Please design the piece that carries the nosepiece of a clip-setting ram. Above it ends a square steel tube of 90 × 90 × 4 mm with 8 mm outer corners, centred on the ram's axis. Below hangs the nosepiece, 90 × 70 mm, on two M8 screws, 28.25 mm either side of the axis. The screws come from below and reach 12 mm past the nosepiece's top. The ram is 20 mm thick. It is guided by the nosepiece alone, and must touch nothing else as it passes. If a clip jams, the full 1,680 N pulls the nosepiece down. The nosepiece comes off for service. We use 240 a year.

The part is a 12 mm mild steel plate, welded under the tube and laser-cut to the tube's outline: 90 mm square with 8 mm corners. Nothing then sticks out, and the weld runs round an even edge.

The thickness matches the screws' reach. M8 threads through 12 mm are one and a half diameters deep, so they stand repeated service, and the screws end flush inside. In a jam each carries 840 N. They pull about 13 mm from the tube's wall, so the plate sees under 10 MPa.

The middle hole is 30 mm, which leaves 5 mm round the ram. Heat from welding may shift the plate a little, and the ram still runs only in its guide. Hole and thread keep 9 mm of metal between them. The plate is powder-coated with its weldment.

The model, in build123d:

```python
"""Nose plate."""

import functools
import math
from collections import namedtuple
from build123d import *

Cut = namedtuple("Cut", "kind at out d depth inner tip", defaults=[0, 0])  # machined seats or holes: their mouths, and the side they open to
PITCH = {3: 0.5, 4: 0.7, 5: 0.8, 6: 1, 8: 1.25, 10: 1.5, 12: 1.75, 16: 2, 20: 2.5, 24: 1.5, 36: 3}  # M24 is fine
TAP_DRILL = {3: 2.5, 4: 3.3, 5: 4.2, 6: 5, 8: 6.8, 10: 8.5, 12: 10.2, 16: 14, 20: 17.5, 24: 22.5, 36: 33}
DRILL_POINT = 140
HOUSING = 90
HOUSING_WALL = 4
SETTER_T = 12
SETTER_SCREW_SPAN = 56.5
ROD_HOLE = 30
TO_RIGHT = Rot(90, 0, 0)
HERE = Location()


def spin(angle):
    return Rot(0, 0, angle)


def lift(z):
    return Pos(0, 0, z)


def polar(r, angle):
    return r * math.cos(math.radians(angle)), r * math.sin(math.radians(angle))


def circle_of(pcd, count, start=None):
    return [polar(pcd / 2, (180 / count if start is None else start) + 360 * k / count) for k in range(count)]


def point(place, x=0, y=0, z=0):
    return (place * Pos(x, y, z)).position


def way(place, x=0, y=0, z=1):
    return point(place, x, y, z) - point(place)


def outline(points):
    """A sketch through (x, y) or (x, y, corner radius)."""
    area = sum(a[0] * b[1] - a[1] * b[0] for a, b in zip(points, [*points[1:], points[0]]))
    with BuildSketch() as sketch:
        Polygon(*[p[:2] for p in points][:: 1 if area > 0 else -1], align=None)
        for x, y, radius in (p for p in points if len(p) > 2 and p[2]):
            fillet(sketch.vertices().sort_by_distance((x, y, 0))[0], radius)
    return sketch.sketch


def oblong(x0, x1, y0, y1, radius=0):
    return outline([(x0, y0, radius), (x1, y0, radius), (x1, y1, radius), (x0, y1, radius)])


def discs(d, at=((0, 0),)):
    with BuildSketch() as sketch:
        with Locations(*at):
            Circle(d / 2)
    return sketch.sketch


def pad(sketch, z0, z1, place=HERE, mode=Mode.ADD):
    """Extrudes a sketch from z0 to z1 of a place."""
    extrude(sketch.moved(place * lift(z0)), z1 - z0, dir=way(place), mode=mode)


def pocket(sketch, z0, z1, place=HERE):
    pad(sketch, z0, z1, place, Mode.SUBTRACT)


def spun(points, place=HERE, mode=Mode.ADD):
    """Revolves a section of (r, z) about the z of a place."""
    revolve(outline(points).moved(place * TO_RIGHT), Axis(point(place), way(place)), mode=mode)


def cuts(kind, place, at, d, top, floor, inner=0):
    return Cut(kind, [point(place, x, y, top) for x, y in at], way(place, z=math.copysign(1, top - floor)), d, abs(top - floor), inner)


holes, taps, spots, reams = (functools.partial(cuts, kind) for kind in ("hole", "tap", "spot", "ream"))


def drill_depth(cut):
    return cut.depth + {"tap": 3 * PITCH.get(cut.d, 0), "ream": 0.5}.get(cut.kind, 0)


def drill_size(cut):
    return {"tap": TAP_DRILL.get(cut.d), "ream": cut.d - 0.25}.get(cut.kind, cut.d)


def drill_tip(cut):
    return 0 if cut.kind in ("seat", "spot") or cut.d > 25 else drill_size(cut) / 2 / math.tan(math.radians((cut.tip or DRILL_POINT) / 2))


def machine(*features):
    """Cuts seats, spot faces, and drilled, reamed and tapped holes."""
    for cut in features:
        steps = [(0, 0), (cut.d / 2, 0), (cut.d / 2, -cut.depth)]
        if cut.kind in ("tap", "ream"):
            steps += [(drill_size(cut) / 2, -cut.depth), (drill_size(cut) / 2, -drill_depth(cut))]
        with BuildPart() as tool:
            spun([*steps, (0, -drill_depth(cut) - drill_tip(cut))], spin(7))
        with Locations(*[Plane(at, z_dir=cut.out) for at in cut.at]):
            add(tool.part, mode=Mode.SUBTRACT)


def panel_of(length, width, radius=5):
    return oblong(-length / 2, length / 2, -width / 2, width / 2, radius)


NOSEPIECE_SCREWS = circle_of(SETTER_SCREW_SPAN, 2, 0)
NOSE_PLATE_CUTS = [taps(HERE, NOSEPIECE_SCREWS, 8, SETTER_T, 0)]
sketch = panel_of(HOUSING, HOUSING, 2 * HOUSING_WALL)
thickness = SETTER_T
d = ROD_HOLE
at = [(0, 0)]
features = NOSE_PLATE_CUTS

with BuildPart() as plate:
    pad(sketch, 0, thickness)
    if at:
        pocket(discs(d, at), 0, thickness)
    machine(*features)

result = plate.part
```
